The plastic connector box at the rear of a robot's base needs an end plate that carries the sockets. Positions are (y, z) in mm: y from the middle, z from the underside of the foot.

- Box end: 125.6 wide, z 15.2 to 222.8, corner radius 8.8. M5 screws go through plate and box into the base at y ±55, z 30, 118 and 206.
- Power socket: body 52 × 32 at (0, 52); M3 screws at y ±35, z 36 and 68.
- Signal socket: body 22 across at (0, 104); four M3 on a 36 circle, at 45°.
- Push button: M16 thread at (−34, 100).
- Circuit board behind: M3 screws at y ±37.5, z 128.5 and 175.5.
- An M4 earth screw at (40, 112), as the box doesn't conduct.
- Plugs are pushed in by hand. Indoor use, some dust.
- 3,000 a year.

This is a flat piece with many openings, so I cut it by laser from 5052-H32 sheet, which needs no tool of its own. The sheet is 3.04 mm thick because the twelve M3 screws thread straight into it: at 0.5 mm pitch that gives six turns, where 1.5 mm sheet would give three. It also saves twelve loose nuts.

The outline is 125 × 207 mm, about 0.3 mm inside the box's edge all round, so it doesn't overhang the box. It lies on the box's end, though, and its 3 mm thick edge is open to the hands that push the plugs in, so all cut edges are broken by about 0.3 mm before painting. The power socket's window is 54 × 34 mm, 1 mm clear on each side; the signal socket has a 23 mm hole and the button 16.5 mm. The six box screws pass through 5.5 mm holes and the earth screw through 4.5 mm. The small threads are drilled and tapped in a jig after cutting, and the plate is then painted. For this the threads are plugged, and a 12 mm circle round the earth hole is masked on the inner face, so that the earth wire's lug sits on bare metal.

The model, in FreeCAD:

```python
"""Connector plate."""

import math
import FreeCAD as App
import Part
from FreeCAD import Vector

CLEARANCE = {3: 3.4, 4: 4.5, 5: 5.5, 6: 6.6, 8: 9, 10: 11, 16: 18}


def polar(radius, angle, centre=(0, 0)):
    return centre[0] + radius * math.cos(math.radians(angle)), centre[1] + radius * math.sin(math.radians(angle))


def ring(d, count, centre=(0, 0), phase=0.5):
    return [polar(d / 2, (k + phase) * 360 / count, centre) for k in range(count)]


def grid(us, vs):
    return [(u, v) for u in us for v in vs]


BASE_REAR, BOX_HALF, BOX_DEPTH, BOX_LOW, BOX_TOP = -115, 66, 57, 12, 226
SHEET = 3.04
BOX_SCREWS = grid((-55, 55), (30, 118, 206))
PANEL = BASE_REAR - BOX_DEPTH - SHEET
POWER_SOCKET_Z, SIGNAL_SOCKET_Z = 52, 104
POWER_SOCKET_SCREWS = grid((-35, 35), (POWER_SOCKET_Z - 16, POWER_SOCKET_Z + 16))
SIGNAL_SOCKET_SCREWS = ring(36, 4, (0, SIGNAL_SOCKET_Z))
BUTTON_AT = (-34, 100)
PANEL_EARTH_SCREWS = [(40, 112)]
BRAKE_BOARD, BRAKE_BOARD_Z = (84, 56), 152


def oblong(y0, y1, z0, z1, r):
    """A block as thick as the sheet, with rounded corners."""
    block = Part.makeBox(SHEET, y1 - y0, z1 - z0, Vector(PANEL, y0, z0))
    return block.makeFillet(r, [e for e in block.Edges if e.BoundBox.XLength > SHEET / 2])


def drills(points, d):
    """Cylinders through the sheet at (y, z) points."""
    return [Part.makeCylinder(d / 2, SHEET + 2, Vector(PANEL - 1, y, z), Vector(1, 0, 0)) for y, z in points]


def board_holes(size, centre=(0, 0)):
    return grid(*((middle - side / 2 + 4.5, middle + side / 2 - 4.5) for middle, side in zip(centre, size)))


BRAKE_BOARD_SCREWS = board_holes(BRAKE_BOARD, (0, BRAKE_BOARD_Z))

plate = oblong(-BOX_HALF + 3.5, BOX_HALF - 3.5, BOX_LOW + 3.5, BOX_TOP - 3.5, 12 - 3.5)
window = oblong(-27, 27, POWER_SOCKET_Z - 17, POWER_SOCKET_Z + 17, 3)

cuts = [window]
cuts += drills([(0, SIGNAL_SOCKET_Z)], 23)
cuts += drills(BOX_SCREWS, CLEARANCE[5])
cuts += drills(PANEL_EARTH_SCREWS, CLEARANCE[4])
cuts += drills([BUTTON_AT], 16.5)
cuts += drills(POWER_SOCKET_SCREWS + SIGNAL_SOCKET_SCREWS + BRAKE_BOARD_SCREWS, 3)  # M3 taps

result = plate.cut(cuts)
Part.show(result)
```
